- Hangs a geared motor under the top plate of a balancing robot and clamps the bearing of the rotor that it turns.
- Datum: the bearing's lower face, on the rotor's upright axis.
- Bearing: split outer ring, 41 mm across, up to 0.1 mm narrow. Inside it turn a spindle, 25 mm across, which reaches 3.5 mm below the datum, and its circlip, 33 mm across, which reaches 1.3 mm below it.
- Top plate: underside 2 mm above the datum; M4 threads on a 66 × 36 mm rectangle, the 66 side to side.
- Reducer, from below: pilot 26 mm, four M4 threads on a 36 mm circle at 45°. Its shaft's key starts 30 mm above the reducer's face and must lie wholly in a hub bore that starts 17 mm above the datum.
- Room: 52 mm to each side of the axis, 30 mm to front and rear.
- Loads: 4 N·m drive torque; 47 N·m tilting the bearing after a knock.
- Two a year.

The key sets the height: the reducer's face may lie at most 30 − 17 = 13 mm below the bearing. A 14 mm plate with a 1.75 mm deep register puts it at 12.25, so the whole key is in the hub.

The ring stands 2 mm out of the top plate. The shallower register leaves a 0.25 mm gap between plate and flange, so the screws still clamp a ring that is 0.1 mm narrow. Under the register a 36 mm recess, 6.5 mm deep from the top, clears the spindle's end by 1.25 mm.

The reducer's screws go in from above, in 8 mm counterbores with 5.5 mm left under their heads, and lie below the ring. At 80 × 50 mm the flange fits the room. The tilting load puts about 47 / 0.036 = 1.3 kN on one pair of plate screws.

It is milled from 6061-T6. Register and pilot are bored in one set-up, as together they line up bearing and shaft.

The part in build123d (millimetres):

```python
"""Drive flange. Carries the rotor's reducer, and clamps the rotor bearing, on which it is centred.

z = 0 is its lower face, on the reducer; the datum, the bearing's lower face, lies at z = 12.25.
"""

import math
from build123d import *

CLEAR = {3: 3.4, 4: 4.5, 5: 5.5, 6: 6.6, 8: 9.0}
LEAD_IN = 0.4
REDUCER_PILOT = 26
REDUCER_PCD = 36
FOOT_FLOOR, COUNTERBORE_D = 5.5, 8  # under the heads of the reducer's screws
ROTOR_BEARING = (25, 41, 8)
ROTOR_SEAT = 6
DRIVE_FLANGE, DRIVE_FLANGE_HOLES, CLIP_ROOM_D, CLIP_ROOM_DEPTH = (80, 50, 14), (66, 36), 36, 6.5
CLAMP_GAP = 0.25  # between drive flange and top plate, so that the flange presses the split ring shut even at its narrowest
ROTOR_REGISTER = ROTOR_BEARING[2] - ROTOR_SEAT - CLAMP_GAP
DOWN = (Align.CENTER, Align.CENTER, Align.MAX)


def polar(r, angle):
    return r * math.cos(math.radians(angle)), r * math.sin(math.radians(angle))


def bolt_circle(d, count, start=0):
    return [polar(d / 2, start + 360 * k / count) for k in range(count)]


def corners(w, h):
    return [(x * w / 2, y * h / 2) for x, y in ((-1, -1), (1, -1), (1, 1), (-1, 1))]


def at(origin, z=(0, 0, 1), x=None):
    """A place whose z and x axes point the given ways."""
    return Plane(origin=origin, z_dir=z, x_dir=x or ((0, 1, 0) if abs(Vector(z).X) > 0.5 else (1, 0, 0))).location


def on(z, points):
    return Locations(*[(x, y, z) for x, y in points])


def bore(d, depth):
    Cylinder(d / 2, depth, align=DOWN, mode=Mode.SUBTRACT)


def lead_in(d):
    Cone(d / 2 - LEAD_IN, d / 2 + LEAD_IN, 2 * LEAD_IN, align=DOWN, mode=Mode.SUBTRACT)


def seat_through(d, points, z0, z1):
    """A fitted bore with a lead-in at each mouth."""
    with on(z1, points):
        bore(d, z1 - z0)
        lead_in(d)
    with Locations(*[at((x, y, z0), (0, 0, -1)) for x, y in points]):
        lead_in(d)


REDUCER_HOLES = bolt_circle(REDUCER_PCD, 4, 45)
DRIVE_FLANGE_R = 6

w, l, t = DRIVE_FLANGE
with BuildPart() as flange:
    with BuildSketch():
        RectangleRounded(w, l, DRIVE_FLANGE_R)
    extrude(amount=t)
    seat_through(REDUCER_PILOT, [(0, 0)], 0, t)
    with Locations((0, 0, t)):
        bore(CLIP_ROOM_D, CLIP_ROOM_DEPTH)
        bore(ROTOR_BEARING[1], ROTOR_REGISTER)
        lead_in(ROTOR_BEARING[1])
    with on(t, REDUCER_HOLES + corners(*DRIVE_FLANGE_HOLES)):
        bore(CLEAR[4], t)
    with on(t, REDUCER_HOLES):
        bore(COUNTERBORE_D, t - FOOT_FLOOR)

result = flange.part
```
